This swinging plate presses maize ears against the toothed disc of a hand sheller. Millimetres from the shaft axis, x right, z up; depth back from the tooth tips.

It hangs on upright pins in 8.3 eyes at x 120, depth 25.5, their top faces at z −11.5 and 123.5. It shuts on a 19 mm boss at x 82, z 100, depth 25.5, leaving 19 to the teeth, and opens 28°. An M8 bolt at x 80, z 100 passes through; it may rock, and must follow the swing. Round it a 26 mm spring pushes at depth 32.5, with about 320 N behind the largest ear.

Ears of 35 to 55 enter from above and run down at x 27, pressing with 160 N. The fixed half of the feed cup ends at depth 17.5, centred on x 20, 93 wide outside at z 153. Below the axis, cob tails need pressing while they swing left; keep right of x −55, and above the 5.5 mm ramp under them, whose middle line rises leftward at 30° from x −12, z −97. Kernels must escape. Damp; food contact; 4,000 a year.

Trough, half cup, hinge arms and spring lug make an awkward shape to weld but one sand casting in grey iron. It is powder coated for food.

The trough narrows from the cup to 45 mm inside, with 4.5 mm walls. Its back is curved at about 31 mm radius, so ears up to 50 mm bed on it. Six slots, 6.4 to 8 mm wide, let kernels out between bars of at least 6 mm, and a slotted wing ties trough to hinge. Below the trough, a flat finger 5 mm thick, also 19 mm off the teeth, holds the cob's tail but leaves it free to swing.

The lug is 7 mm thick, which puts the spring at its depth. Its slot, 12 by 10 mm, takes the bolt along as the plate swings. 

Two 17 mm knuckles are drilled for pressed 8 mm pins. The lower one carries the weight; the upper clears its eye by 0.5 mm.

The model, in CadQuery:

```python
"""Pressure plate. x and z run from the shaft axis; y runs back and is 101.5 at the tooth tips, so depth is y - 101.5."""

from math import radians, sin, tan
import cadquery as cq

AXIS_Z = 130  # shaft above the bench
WALL = 4
SHELL = 4.5
DRAFT = 2
DISC_R = 88
TOOTH_TIP = 101.5
SKIRT_Y = 106
CUP_X, SEAM_Y = 20, 119
CUP = [(87, 42.5, 41.5), (114, 44, 45), (134, 45, 48), (153, 46.5, 52)]  # z, half width, depth
HINGE_X = 120
HINGE_Y = 127
ARM_Z = (-13, 122)
PAD_H = 1.5
BOLT_X = 80
BOLT_Z = 100
STOP_Y = 127
PLATE_Y, WING_Y = 108, 118
THROAT = 19
TROUGH = [(-22, 27, 102.5, 28, 22.5), (10, 27, 102.5, 28, 22.5), (45, 26.5, 105, 30.5, 25), (80, 24.5, 111, 35, 32), (120, 21, 117, 42, 43), (158, CUP_X, 118, 46.5, 52)]  # z, x, y, half width, depth
SEAM = [(-30, SKIRT_Y), (70, SKIRT_Y), (70, SEAM_Y + 2), (-30, SEAM_Y + 12)]  # the gap between the halves of the cup opens toward the left
TROUGH_SLOTS, TROUGH_PITCH, TROUGH_SLOT = 6, 14, (28, 8)
WING = [(38, -14), (46, -14), (46, -44), (76, -41), (94, -32), (91, -8), (97, 1), (109, -2), (110, -10), (121, -10), (121, -1), (103, 12), (98, 42), (85, 68), (70, 80), (38, 80)]
WING_T, BRACE = 5.5, [(44, 56), (53, 56), (70, 86), (44, 86)]  # the brace joins wing, trough and lug
WING_SLOTS, WING_FIRST, WING_PITCH, WING_SLOT = (33, 32, 29, 24, 17), (63, 18), 12, 6.5  # lengths, first place, pitch, width
ARM_WINDOW = [(61, 120), (77, 120), (69, 133)]
TOP_ARM = [(48, 112), (90, 112), (90, 129), (101, 130), (106, 124.5), (122, 124.5), (122, 133), (112, 137), (100, 138.5), (72, 137), (58, 146), (48, 146)]
ARM_DEPTH, ARM_HEEL = 13, (110, 127)  # the rib on its back begins at this z; the x is not used
NECK_BACK = [(0, -20), (0, -14), (3, -9), (3, 0), (9, 2), (9, -20)]  # y, z from there: the room left behind the neck for the spring
FINGER = [(58, -8), (-6, -8), (-11, -20), (-53, -25), (-53, -68), (-30, -82), (27, -82), (54, -46)]  # presses the cob on the teeth while it swings over
TROUGH_END, FINGER_Y, FINGER_T, FINGER_TAPER = -16, TOOTH_TIP + THROAT, 5, 15  # below the trough the cob is free to swing
LUG_Y, LUG_R, LUG_T, LUG_SLOT, LUG_TIE = STOP_Y, 16, 7, 10, 38
LUG_SLOT_L = 12  # the lug's slot takes the bolt along, and keeps it in the middle of the spring
KNUCKLE_R = 8.5
KNUCKLE_H = 12
PIVOT_D = 8
KNUCKLE_Z = (ARM_Z[0] + PAD_H, ARM_Z[1] + PAD_H + 0.5)  # the plate's weight rests on the lower eye
SPRING_Y = LUG_Y + LUG_T


def at_y(y):
    """An upright plane whose normal points to the front."""
    return cq.Workplane("XZ", origin=(0, y, 0))


def rounded(corners, radius):
    """A polygon with all its corners rounded."""
    outline = cq.Wire.makePolygon([cq.Vector(x, y, 0) for x, y in corners], close=True)
    face = cq.Face.makeFromWires(outline)
    return face.fillet2D(radius, face.Vertices()).outerWire()


def tapered(outline, y, depth, taper):
    """A flat outline set upright at y and drawn out to the back by depth, narrowing on the way."""
    inset = abs(depth) * tan(radians(taper))
    end = outline.offset2D(-inset, "intersection")[0].moved(cq.Location(cq.Vector(0, 0, -depth)))
    solid = cq.Solid.makeLoft([outline, end], True)
    return cq.Workplane(obj=solid.moved(at_y(y).plane.location))


def funnel(rows, inset=0):
    """A whole funnel through rows of (z, x, y, half width, depth); with an inset, the room inside it."""
    sections = [
        cq.Wire.makeEllipse(
            half_width - inset, depth - inset, cq.Vector(x, y, z), cq.Vector(0, 0, 1), cq.Vector(1, 0, 0)
        )
        for z, x, y, half_width, depth in rows
    ]
    return cq.Workplane(obj=cq.Solid.makeLoft(sections))


def top_arm():
    """From the cup to the upper knuckle and down to the lug, with a rib on its back above the window."""
    arm = tapered(rounded(TOP_ARM, 3), LUG_Y, ARM_DEPTH, DRAFT)
    arm = arm.cut(tapered(rounded(ARM_WINDOW, 3), LUG_Y, ARM_DEPTH, -DRAFT))
    neck = cq.Workplane("YZ", origin=(0, SPRING_Y, ARM_HEEL[1])).polyline(NECK_BACK).close().extrude(HINGE_X)
    return arm.cut(neck)


def plate_casting():
    plate = funnel(TROUGH)
    plate = plate.cut(at_y(PLATE_Y).rect(4 * AXIS_Z, 4 * AXIS_Z).extrude(AXIS_Z))
    rim = cq.Plane((0, SEAM_Y, TROUGH[-1][0] - 0.1), (1, 0, 0), (0, sin(radians(1)), 1))
    plate = plate.cut(cq.Workplane(rim).rect(4 * AXIS_Z, 4 * AXIS_Z).extrude(AXIS_Z))
    plate = plate.cut(
        cq.Workplane("XY", origin=(0, 0, CUP[0][0] - WALL)).polyline(SEAM).close().extrude(AXIS_Z)
    )

    plate = plate.union(tapered(rounded(FINGER, 8), PLATE_Y, FINGER_Y + FINGER_T - PLATE_Y, FINGER_TAPER))
    swing = cq.Workplane().center(0, TROUGH_END - DISC_R / 2).rect(2 * DISC_R, DISC_R).val()
    plate = plate.cut(tapered(swing, PLATE_Y, FINGER_Y - PLATE_Y, FINGER_TAPER))

    outline = rounded(WING, 3)
    wing = at_y(WING_Y).eachpoint(lambda loc: outline.moved(loc), True).extrude(-WING_T)
    for k, length in enumerate(WING_SLOTS):
        wing = wing.cut(
            at_y(WING_Y)
            .center(WING_FIRST[0] + length / 2, WING_FIRST[1] + WING_PITCH * k)
            .slot2D(length, WING_SLOT)
            .extrude(-WING_T)
        )
    plate = plate.union(wing)

    lug = (
        cq.Workplane()
        .moveTo(BOLT_X - LUG_TIE, BOLT_Z - LUG_R)
        .lineTo(BOLT_X, BOLT_Z - LUG_R)
        .threePointArc((BOLT_X + LUG_R, BOLT_Z), (BOLT_X, BOLT_Z + LUG_R))
        .lineTo(BOLT_X - LUG_TIE, BOLT_Z + LUG_R)
        .close()
        .val()
    )
    plate = plate.union(tapered(lug, LUG_Y, LUG_T, DRAFT))
    plate = plate.union(tapered(rounded(BRACE, 3), WING_Y + WALL, SPRING_Y - 1 - WING_Y - WALL, DRAFT))
    plate = plate.union(top_arm())
    for z in KNUCKLE_Z:
        plate = plate.union(
            cq.Workplane("XY", origin=(HINGE_X, HINGE_Y, z))
            .circle(KNUCKLE_R)
            .extrude(KNUCKLE_H)
            .edges(">Z")
            .fillet(3)
        )

    plate = plate.cut(funnel(TROUGH, SHELL))
    for k in range(TROUGH_SLOTS):
        slot = cq.Workplane().center(TROUGH[1][1], TROUGH_PITCH * k).slot2D(*TROUGH_SLOT).val()
        plate = plate.cut(tapered(slot, SPRING_Y + 10, PLATE_Y - SPRING_Y - 10, DRAFT))
    return plate


plate = plate_casting()
plate = plate.cut(at_y(LUG_Y).center(BOLT_X, BOLT_Z).slot2D(LUG_SLOT_L, LUG_SLOT).extrude(-LUG_T))
plate = plate.cut(
    cq.Workplane("XY", origin=(HINGE_X, HINGE_Y, 0)).circle(PIVOT_D / 2).extrude(2 * AXIS_Z, both=True)
)

result = plate
```
